The underside of a toy robot's right foot needs a cover that closes it round two wheels and a gear case. Datum: centre of the foot, on its lower rim; x to the heel, y outboard, z up. The floor is at z = -3. The foot is two half shells that meet on y = 0 and close sideways.

- Foot opening: x from -36.0 to 35.0 on the centre line, narrowing evenly to -35.15 and 34.15 at its sides, y = ±15.1.
- The foot's inner floor round the opening lies at z = 1.6 to 1.9. Ribs above it end at z = 3.7, beyond y = ±13.5, at x = -30, -4, 11 and 29.
- Wheels: 24 mm across, 11 mm wide, axles at x = ±20, z = 9, centred on y = 5.5.
- Gear case: nose of 8.8 mm radius round the rear axle, from y = -12 to -0.4.
- The wheels carry the robot; the cover sees only fingers and an 850 mm drop.
- 200,000 a year.

The cover carries no weight, so it can be a thin ABS moulding held without screws. Its plate is 1.6 mm thick and fills the opening with 0.1 to 0.2 mm of gap. The ends come to shallow points because the opening does.

A flange reaches 1.5 mm past the plate, from z = 2 to 3.5. It lies between the foot's floor and the ribs, with 0.2 mm under the ribs, so closing the foot traps it. The middle is hollowed down to the plate, which leaves a raised rim under the ribs.

At the plate's upper face a wheel is 19 mm long. Each wheel window is 21.8 x 12.6 mm, which leaves 1.4 mm at the ends and 0.8 mm at the sides. A 16 x 14 mm opening for the gear case runs into the rear one. The mould parts under the flange and opens straight. Upright edges in the wheel windows and the gear case opening would have no draft, and would drag on the steel. They have 1°, widening upward, which adds 0.03 mm a side at the plate's upper face.

CAD program (CadQuery, mm):

```python
"""Right sole."""

import math
import cadquery as cq

DRAFT, SHUT_OFF = 1.5, 3.2  # degrees: prism's default draft, and the slant of the foot opening's ends, which the plate follows
SOLE_ENDS, SOLE_HALF_WIDTH, SOLE_FLANGE = (-35, 34), 15, 1.5
WHEEL_WIDTH = 11
WHEEL_PLACES = (-20, 20)
WHEEL_OUT = 5.5


def slope(degrees):
    return math.tan(math.radians(degrees))


def oblong(x0, x1, y0, y1):
    return [(x0, y0), (x1, y0), (x1, y1), (x0, y1)]


def rounded(points, blend):
    """A wire through the points, each corner eased over blend to either side."""
    edges, eased = [], []
    for k, p in enumerate(points):
        eased.append([p + (q - p) * min(blend / (q - p).Length, 0.42) for q in (points[k - 1], points[(k + 1) % len(points)])])
    for k, (a, b) in enumerate(eased):
        if (a - b).Length > 1e-6:
            edges.append(cq.Edge.makeBezier([a, points[k], b]))
        edges.append(cq.Edge.makeLine(b, eased[(k + 1) % len(points)][0]))
    return cq.Wire.assembleEdges(edges)


def outward(points, k):
    """How corner k of an anticlockwise outline moves when its sides move out by 1."""
    a, b = (points[k] - points[k - 1]).normalized(), (points[(k + 1) % len(points)] - points[k]).normalized()
    return cq.Vector(a.y + b.y, -a.x - b.x, 0) * (1 / (1 + a.dot(b)))


def prism(outline, z0, z1, draft=DRAFT, inset=0, blend=0):
    """An outline at z0, drawn to z1 and narrowing on the way by draft."""
    points = [cq.Vector(x, y, 0) for x, y in outline]
    levels = (z0, inset), (z1, inset + abs(z1 - z0) * slope(draft))
    return cq.Solid.makeLoft([rounded([p - outward(points, k) * shrink + cq.Vector(0, 0, z) for k, p in enumerate(points)], blend) for z, shrink in levels], True)


def make_left_sole():
    """A plate with y inboard; its flange lies over the foot's inner floor. Mirrored below for the right foot, it has y outboard"""
    (toe, heel), wide, point = SOLE_ENDS, SOLE_HALF_WIDTH, SOLE_HALF_WIDTH * slope(SHUT_OFF)
    plate = [(toe, -wide), (heel, -wide), (heel + point, 0), (heel, wide), (toe, wide), (toe - point, 0)]
    sole = (
        cq.Workplane(obj=prism(plate, 2, 0.1, 2))
        .union(cq.Workplane(obj=prism(plate, 2, 3.5, 2, -SOLE_FLANGE, 4)))
        .cut(cq.Workplane(obj=prism(plate, 1.7, 4, -3, 1.8, 3)))
    )
    # The wheel windows and the gear case opening widen upward by 1 degree, for draft
    half = WHEEL_WIDTH / 2 + 0.8
    openings = [oblong(x - 10.9, x + 10.9, -WHEEL_OUT - half, half - WHEEL_OUT) for x in WHEEL_PLACES]
    openings.append(oblong(WHEEL_PLACES[1] - 8.8, WHEEL_PLACES[1] + 7.2, -1.5, 12.5))
    for opening in openings:
        sole = sole.cut(cq.Workplane(obj=prism(opening, 0, 2, -1, blend=1)))
    return sole


result = make_left_sole().mirror("XZ")
```
